- Dust bin of a robot vacuum: 0.15 l, 0.1 kg. Customers should see when it's full, lift it out and be unable to refit it the wrong way round.
- Datum: middle of its well's floor; x rear, y right, z up.
- Well: 44 × 155 mm at z 36.8, narrowing 1° a side. At the right end only, a pocket 24 wide reaches y 84.5.
- Room for bin and lid: 41.5 high under two ribs at y ±60, 42.6 elsewhere.
- Air in at the front, y 0, out at the rear, y 38, both at z 19. Openings 48 × 14. Duct faces there stand 46.5 apart, each with 3 mm foam to be squeezed by a third.
- Filter pack: 64 × 34.5 × 10.4, plus 3 mm gasket, in front of the outlet; slides in from above.
- Lid: 16 mm knuckle on a 2 × 30 pin at y -79.4, z 39.5. Its 16 mm wide catch hangs at y 78.3, with a 1.15 mm barb facing inwards, top at z 26.9. Its rim hangs 2.8 mm into the bin, its two finger hollows, 21 × 21, hang 7.6.
- A rubber flap is glued inside, over the inlet.
- 100,000 a year; washed by hand.

Clear ABS shows the dust and survives being knocked on a waste bin's edge. Walls are 1.6 mm and lean 1°, so the bin draws from the mould and drops into its well without jamming. At the ports it is 42.3 mm deep, which squeezes each foam to 2.1 mm. A 1 mm chamfer round the foot leads it between them.

Two ribs on the right end fit only the well's pocket, so the bin goes in one way. Between them a ledge ends at z 27, and the lid's barb snaps under it. Two knuckles at the left end hold the pin.

Air straight from inlet to filter would clog it. A curved vane about 20 mm behind the inlet, as high as the opening's top, turns the stream into the left half, where dirt settles.

Two L-shaped rails hold the filter against the rear wall. The room inside is 39 × 150 × 38 = 0.22 l. Filter, vane and the lid's finger hollows leave about 0.18 l.

The part in build123d (millimetres):

```python
"""Bin. The origin is the robot's; the brief's datum lies at (26.9, 0, 40)."""

import collections
import math
from build123d import *

CUT = Mode.SUBTRACT
ASIDE = Mode.PRIVATE
SIDES = (-1, 1)  # left, right


def polar(r, angle, about=(0, 0)):
    return (about[0] + r * math.cos(math.radians(angle)), about[1] + r * math.sin(math.radians(angle)))


DRAFT = 0.7
LEAST_DRAFT = 0.55
RIB_ROOT = 0.6
PIN_D, PIN_SEAT = 2, 1.99  # steel pins, and the holes that they are pressed into
PORT_Z = 59
PORT_WIDTH = 52
PORT_HEIGHT = 18
BIN_X, BIN_Y, BIN_Z, BIN_WALL, BIN_DRAFT = (5.4, 48.4), 77, (40, 79.5), 1.6, 1
BIN_MIDDLE = sum(BIN_X) / 2
BIN_HINGE = (-79.4, BIN_Z[1])
KNUCKLE_R = 2.2
KNUCKLE_HALF = 8
BIN_PIN = 30
Z_BIN_CATCH = 67
KEY_RIB = (9.1, 11.2)
FILTER_X, FILTER_Y = (33.7, 44.1), (6, 70)
FAN = (72, 38)
SEAM = 37  # where round faces close, clear of the planes that cut them


def outline(points, r=0):
    """A closed sketch. A point given as ((x, y), (x, y)) is reached by an arc through the first of the two."""
    here, edges = points[0], []
    for point in [*points[1:], points[0]]:
        if isinstance(point[0], tuple):
            edges.append(Edge.make_three_point_arc(here, *point))
            here = point[1]
        elif math.dist(here, point) > 1e-6:
            edges.append(Edge.make_line(here, point))
            here = point
    with BuildSketch() as sketch:
        add(Face(Wire(edges)))
        if r:
            fillet(sketch.vertices(), r)
    face = sketch.face()
    return face if face.normal_at().Z > 0 else -face


def rect(x0, x1, y0, y1, r=0):
    with BuildSketch() as sketch, Locations(((x0 + x1) / 2, (y0 + y1) / 2)):
        RectangleRounded(abs(x1 - x0), abs(y1 - y0), r) if r else Rectangle(abs(x1 - x0), abs(y1 - y0))
    return sketch.face()


def disc(d, at=(0, 0)):
    with BuildSketch() as sketch, Locations(Pos(*at) * Rot(0, 0, SEAM)):
        Circle(d / 2)
    return sketch.face()


def applied(solids, mode):
    if mode != ASIDE:
        add(solids, mode=mode)
    return solids


def pad(sketches, z0, z1, mode=Mode.ADD, draft=DRAFT, on=Plane.XY):
    """Extrudes sketches from z0 to z1 of a plane; they narrow by the draft on the way."""
    solids = []
    for face in sketches if isinstance(sketches, list) else [sketches]:
        solid = Solid.extrude(face, (0, 0, z1 - z0))
        if draft:
            walls = [f for f in solid.faces() if f.bounding_box().size.Z > abs(z1 - z0) / 2]
            solid = solid.draft(walls, Plane((0, 0, 0), z_dir=(0, 0, z1 - z0)), draft)
        solids.append(on.location * Pos(0, 0, z0) * solid)
    return applied(solids, mode)


def inside_corners(shape):
    """The sharp edges on a shape's hollow side."""
    sides = collections.defaultdict(list)
    for face in shape.faces():
        for edge in face.edges():
            sides[edge].append((face.normal_at(edge @ 0.5), edge % 0.5))
    return ShapeList(edge for edge, ((a, along), *others) in sides.items() for b, _ in others if a.cross(b).dot(along) < -0.75)


def lengthwise(sketches, x0, x1, mode=Mode.ADD, draft=0):
    """Extrudes an end view, drawn in (y, z), from x0 to x1."""
    return pad(sketches, x0, x1, mode, draft, Plane.YZ)


def port(y=0, grow=0):
    return rect(y - PORT_WIDTH / 2 - grow, y + PORT_WIDTH / 2 + grow, PORT_Z - PORT_HEIGHT / 2 - grow, PORT_Z + PORT_HEIGHT / 2 + grow, 3 + grow)


def bin_plan(grow=0):
    return rect(BIN_X[0] - grow, BIN_X[1] + grow, -BIN_Y - grow, BIN_Y + grow, 4 + grow)


def bin_room(grow, floor, top=BIN_Z[1]):
    return pad(bin_plan(grow), top, floor, ASIDE, BIN_DRAFT)


def bin_windows():
    """The inlet and the outlet."""
    return [*lengthwise(port(0, -2), BIN_X[0] + 2.6, -20, ASIDE), *lengthwise(port(FAN[1], -2), BIN_X[1] - 2.3, 70, ASIDE)]


def bin_pin_holes(*sizes):
    """The front and the rear half of the hinge's bore."""
    return [lengthwise(disc(d, BIN_HINGE), BIN_MIDDLE, end, ASIDE)[0] for d, end in zip(sizes, (-20, 70))]


floor = BIN_Z[0] + BIN_WALL
with BuildPart() as part:
    add(bin_room(0, BIN_Z[0]))
    chamfer(part.faces().sort_by(Axis.Z)[0].edges(), 1)  # leads it in between the ducts' seals
    pad([rect(BIN_MIDDLE + side * KEY_RIB[0], BIN_MIDDLE + side * KEY_RIB[1], BIN_Y - 1.5, BIN_Y + 4) for side in SIDES], BIN_Z[1], BIN_Z[0] + 1.6, draft=LEAST_DRAFT)
    pad(rect(BIN_MIDDLE - KEY_RIB[0] - 0.5, BIN_MIDDLE + KEY_RIB[0] + 0.5, BIN_Y - 1, BIN_Y + 1.1), BIN_Z[1], Z_BIN_CATCH, draft=LEAST_DRAFT)  # the catch's barb lies under it
    y, z = BIN_HINGE
    for side in SIDES:
        lengthwise([disc(2 * KNUCKLE_R, BIN_HINGE), rect(y, 1 - BIN_Y, z - KNUCKLE_R, z)], BIN_MIDDLE + side * (KNUCKLE_HALF + 0.2), BIN_MIDDLE + side * BIN_PIN / 2)
    add(bin_room(-BIN_WALL, floor) + bin_pin_holes(PIN_SEAT, PIN_D + 0.05), mode=CUT)
    # the vane turns the air away from the filter and sets it swirling in the left half
    inner, outer = ([polar(r, angle, (BIN_X[0], 19.6)) for angle in (87, 45, 0)] for r in (20.4, 22.2))
    pad(outline([inner[0], (inner[1], inner[2]), (inner[2][0], -26), (outer[2][0], -26), outer[2], (outer[1], outer[0])]), floor - 0.5, 66, draft=LEAST_DRAFT)
    rails = [outline([(BIN_X[1] - 1.2, y + 0.5 * out), (FILTER_X[0] - 0.3, y + 0.5 * out), (FILTER_X[0] - 0.3, y - 2 * out), (FILTER_X[0] - 2.4, y - 2 * out), (FILTER_X[0] - 2.4, y + 2.6 * out), (BIN_X[1] - 1.2, y + 2.6 * out)]) for y, out in zip(FILTER_Y, SIDES)]
    pad(rails, floor - 0.5, BIN_Z[1] - 4, draft=LEAST_DRAFT)
    chamfer(inside_corners(part.part).filter_by_position(Axis.Z, floor - 0.1, PORT_Z + 2).filter_by(lambda edge: (edge @ 0.5).Y < BIN_Y - 1 or edge.length > 20), RIB_ROOT)
    add(bin_windows(), mode=CUT)

result = part.part
```
